- Two of these, one on each side wall of a spray chamber, carry the lift-off lid and the edge of a fixed roof behind it.
- The side walls are PVC, 258 mm apart. Each has a groove 2 mm deep and 20.2 mm high, whose upper edge lies 8 mm below the wall's top. The lid rests level with that edge.
- Lengthwise, the ledge starts at the back of a front ledge, 26 mm behind the cabinet's front face, and ends at the rear wall, 390 mm behind it.
- The lid weighs about 17 N. A skirt hangs from it, 26 mm from each side wall.
- A spray pipe 217 mm long, lying from side to side, must lift out between the two ledges.
- Ferric chloride mist and drips, up to 40 °C.
- 120 a year.

The lid is light, so what it needs is a level seat that does not block the opening. Square PVC bar, 20 × 20 mm, gives that seat with a single operation: it is sawn to 364 mm, the distance from the front ledge to the rear wall. PVC stands the etchant mist and welds to the wall.

The bar enters the wall's groove by 2 mm, and the groove sets its height, so the lid's seat comes out level without measuring.

It then projects 18 mm into the chamber. Between the two ledges 258 − 2 × 18 = 222 mm stay open, and the 217 mm spray pipe passes with 2.5 mm at each end. A bar 5 mm wider would leave 212 mm and trap the pipe. The lid's skirt hangs 8 mm clear of the ledge.

With no holes or handed features, the same piece serves left and right.

The part in CadQuery (millimetres):

```python
"""Side ledge, drawn from its lower front left corner; y = 0 lies 26 mm behind the cabinet's front face."""

import cadquery as cq

WALL = 10
PANE = 8
HOUSED = 2
DEPTH = 400
REAR_Y = DEPTH - WALL
HOUSED_Y0 = PANE - HOUSED
LEDGE = 20

result = cq.Workplane("XY").box(
    LEDGE, REAR_Y - HOUSED_Y0 - LEDGE, LEDGE, centered=False
)
```
